The forearm of a scanning robot is built round this piece, between the elbow's roll drive and the wrist's fork.

Datum: wrist pitch axis z; x toward the tool, on the roll axis; y up.

- Roll reducer's output at x = −186: Ø54, six M3 on Ø42; shaft Ø20 reaching 10.5 mm further, cables in its Ø14 bore. Its Ø70 body and screw heads end at x = −199, its Ø58 spigot at −198.
- Elbow's face at x = −209. Its six screws, on R44.5, must be reachable with the forearm on.
- Stop pin, Ø5, on R39.5 at 299°, seen from the wrist.
- Cable sleeve: two M3, 14.5 mm above and below the axis.
- Cheeks at z = ±37: M4 at (−81, 37.5), (−81, −35.5), (−150, 37.5), (−156, −35.5); 4 mm pins at (−124, 38), (−124, −36).
- Motor, 40 square, passes across at x = −112.
- M8 × 1 socket on top, x = −92.
- Stay behind x = −60.
- Roll torque 30 N m, bending 27 N m; ten a year.

One end is round and the other is a box, so the 6061 blank is turned first, with the reducer's seat in the same set-up, and the flats and the room are then milled.

The web behind the reducer is 14 mm thick. The shaft's end takes an 11 mm deep recess in it, and 3 mm remains round the cable hole. At peak torque each screw carries 30 / (6 × 0.021) = 238 N.

Those screws go in from the front. A 50 mm opening there passes heads that reach out to 47.5 mm, and a plug closes it afterwards.

The neck's bore, Ø88 and 10 mm deep, clears the reducer's screw heads by 1 mm, and the neck runs 1 mm from the elbow. A 7 mm notch underneath is turned to each elbow screw in turn, so the forearm need not come off first.

The room is open to both sides for the motor, with 4 mm walls above and below.

The part in FreeCAD (millimetres):

```python
"""Forearm core."""

import math
import FreeCAD as App
import Part
from FreeCAD import Vector


def polar(radius, angle, centre=(0, 0)):
    return (centre[0] + radius * math.cos(math.radians(angle)), centre[1] + radius * math.sin(math.radians(angle)))


def ring(count, circle, start=0, centre=(0, 0)):
    return [polar(circle / 2, start + k * 360 / count, centre) for k in range(count)]


FORE_L = 295
THREAD_PITCH = {2.5: 0.45, 3: 0.5, 4: 0.7, 5: 0.8, 6: 1, 8: 1.25}
CLEAR = {2.5: 2.9, 3: 3.4, 4: 4.5, 5: 5.5, 6: 6.6, 8: 9}
LEAD_IN, GAP = 0.5, 1
PRESS = -0.02
DOWEL_D = 4
CORNER_R = 5.5


class R14:
    thick = 10
    spigot = 58
    out = 54
    reach = 16
    out_circle = 42
    out_screws = 6
    shaft = 20
    bore = 14
    tail = 10.5


TAIL_GAP = 1
SPIGOT_L = 4
SLEEVE_SCREWS = ring(2, 29, 90)
BOSS_R = 4.5
ELBOW_FRONT_X = 86
J4_SEAT_X = 83
NECK_NOTCH_W = 7
J4_STOP_R, J4_STOP_ANGLE, J4_STOP_D, J4_STOP_L = 39.5, 119, 5, 18  # a hardened pin in the elbow's face meets one in the forearm's neck
J4_NECK_PIN = polar(J4_STOP_R, J4_STOP_ANGLE + 180)
NECK_X, NECK_D, NECK_L, NECK_BORE, NECK_BORE_L = ELBOW_FRONT_X + GAP - FORE_L, 98, 13, 88, 10
J4_OUT_X = J4_SEAT_X + R14.thick + R14.reach - FORE_L
FORE_FLARE_X, FORE_FLARE_D, FORE_END_X, FORE_TOP, FORE_BOTTOM = -165, 120, -62, 44, -42
FORE_HALF = 37
FORE_WEB_T = 14
FORE_PLUG_D = 50
FORE_ROOM = [(-74, -30, 8), (-74, 32, 8), (-152, 32, 8), (J4_OUT_X + FORE_WEB_T + 8, 22, 8), (J4_OUT_X + FORE_WEB_T + 8, -22, 8), (-156, -30, 8)]
FORE_SCREWS = [(-81, 37.5), (-81, -35.5), (-150, 37.5), (-156, -35.5)]
FORE_DOWELS = [(-124, 38), (-124, -36)]
J4_SCREWS = ring(R14.out_screws, R14.out_circle)
LEAD_SOCKET_X = -92
XY = App.Placement()
ALONG_X = App.Placement(Vector(0, 0, 0), App.Rotation(Vector(0, 1, 0), 90))  # looking back along a link
ALONG_Y = App.Placement(Vector(0, 0, 0), App.Rotation(Vector(1, 0, 0), -90))  # looking down on a link


def outline(chain):
    """The face inside a chain of circles."""
    angles = []
    for (x0, y0, r0), (x1, y1, r1) in zip(chain, chain[1:] + chain[:1]):
        angles.append(math.degrees(math.atan2(y1 - y0, x1 - x0) - math.acos((r0 - r1) / math.hypot(x1 - x0, y1 - y0))))
    arcs = []
    for k, (x, y, r) in enumerate(chain):
        sweep = (angles[k] - angles[k - 1]) % 360
        arcs.append([Vector(*polar(r, angles[k - 1] + t * sweep, (x, y)), 0) for t in (0, 0.5, 1)])
    edges = []
    for (start, middle, end), following in zip(arcs, arcs[1:] + arcs[:1]):
        if (end - start).Length > 1e-6:
            edges.append(Part.Arc(start, middle, end).toShape())
        edges.append(Part.LineSegment(end, following[0]).toShape())
    return Part.Face(Part.Wire(edges))


def oblong(x0, x1, y0, y1, radius=0):
    """The chain of a rectangle with round corners."""
    return [(x1 - radius, y0 + radius, radius), (x1 - radius, y1 - radius, radius), (x0 + radius, y1 - radius, radius), (x0 + radius, y0 + radius, radius)]


def disc(d, at=(0, 0)):
    return Part.Face(Part.Wire(Part.makeCircle(d / 2, Vector(*at, 0))))


def pocket(chain, bosses=(), radius=CORNER_R, boss_r=BOSS_R):
    """The face inside a chain, with bosses that stand out from its wall, and corners rounded for the cutter."""
    # where the cutter's centre can go, then grown by the cutter's radius
    room = outline([(x, y, r - radius) for x, y, r in chain])
    for at in bosses:
        room = room.cut(disc(2 * (boss_r + radius), at))
    return room.Faces[0].makeOffset2D(radius)


def pad(face, z0, z1, plane=XY):
    """Extrudes a face, or a chain, between two heights."""
    face = outline(face) if isinstance(face, list) else face
    solid = face.translated(Vector(0, 0, z0)).extrude(Vector(0, 0, z1 - z0))
    return solid.transformed(plane.toMatrix())


def turn(profile, plane=XY):
    """Revolves a profile of (diameter, z) about the plane's z."""
    points = [Vector(d / 2, 0, z) for d, z in profile]
    face = Part.Face(Part.makePolygon(points + points[:1]))
    return face.revolve(Vector(0, 0, 0), Vector(0, 0, 1), 360).transformed(plane.toMatrix())


def drill(points, d, z0, z1, plane=XY):
    return [Part.makeCylinder(d / 2, abs(z1 - z0), Vector(x, y, min(z0, z1))).transformed(plane.toMatrix()) for x, y in points]


def tap(points, m, mouth, end, plane=XY):
    """Blind threads; the tap drill goes three pitches further."""
    return (drill(points, m, mouth, end, plane)
            + drill(points, m - THREAD_PITCH[m], end, end + math.copysign(3 * THREAD_PITCH[m], end - mouth), plane))


def ream(points, d, mouth, end, plane=XY):
    """Blind dowel holes; the pilot drill goes further."""
    return (drill(points, d, mouth, end, plane)
            + drill(points, round(d) - 0.2, end, end + math.copysign(1, end - mouth), plane))


def seat(d, mouth, end, plane=XY):
    """A bore with a lead-in at its mouth."""
    lead = math.copysign(LEAD_IN, end - mouth)
    return turn([(0, mouth), (d + 2 * LEAD_IN, mouth), (d, mouth + lead), (d, end), (0, end)], plane)


def forearm_blank():
    relief = J4_OUT_X - R14.reach + SPIGOT_L + GAP
    blank = turn([(NECK_BORE, NECK_X), (NECK_D - 1, NECK_X), (NECK_D, NECK_X + LEAD_IN), (NECK_D, NECK_X + NECK_L), (FORE_FLARE_D, FORE_FLARE_X), (FORE_FLARE_D, FORE_END_X),
                  (0, FORE_END_X), (0, relief), (R14.spigot + 2, relief), (R14.spigot + 2, NECK_X + NECK_BORE_L), (NECK_BORE, NECK_X + NECK_BORE_L)], ALONG_X)
    tools = [seat(R14.out, relief, J4_OUT_X, ALONG_X)]
    tools += drill([(0, 0)], R14.shaft + 2 * TAIL_GAP, J4_OUT_X, J4_OUT_X + R14.tail + TAIL_GAP / 2, ALONG_X)
    tools += drill([(0, 0)], R14.bore, J4_OUT_X, J4_OUT_X + FORE_WEB_T + 2, ALONG_X)
    tools.append(seat(FORE_PLUG_D, FORE_END_X, FORE_END_X - 8, ALONG_X))
    for tool in tools:
        blank = blank.cut(tool)
    return blank


inside = J4_OUT_X + FORE_WEB_T
core = forearm_blank()
tools = []
for y0, y1 in ((FORE_TOP, 80), (-80, FORE_BOTTOM)):
    tools.append(pad(oblong(NECK_X + NECK_L, 0, y0, y1, 10), -70, 70))
for side in (1, -1):
    tools.append(pad(oblong(NECK_X + NECK_L, 0, -70, 70), side * FORE_HALF, side * 70))
    tools += tap(FORE_SCREWS, 4, side * FORE_HALF, side * (FORE_HALF - 9))
    tools += ream(FORE_DOWELS, DOWEL_D + PRESS, side * FORE_HALF, side * (FORE_HALF - 6))
tools.append(pad(pocket(FORE_ROOM, FORE_SCREWS + FORE_DOWELS), -FORE_HALF, FORE_HALF))
tools += drill(J4_SCREWS, CLEAR[3], J4_OUT_X, inside, ALONG_X)
tools += drill(SLEEVE_SCREWS, 3, J4_OUT_X, inside, ALONG_X)
tools += ream([J4_NECK_PIN], J4_STOP_D + PRESS, NECK_X + NECK_BORE_L, NECK_X + GAP + J4_STOP_L + 1, ALONG_X)
tools.append(pad(oblong(NECK_X - 1, 0, -NECK_NOTCH_W / 2, NECK_NOTCH_W / 2), -FORE_FLARE_D, FORE_BOTTOM, ALONG_Y))
tools += drill([(LEAD_SOCKET_X, 0)], 8, FORE_TOP, FORE_TOP - 8, ALONG_Y)
for tool in tools:
    core = core.cut(tool)

result = core.removeSplitter()
Part.show(result)
```
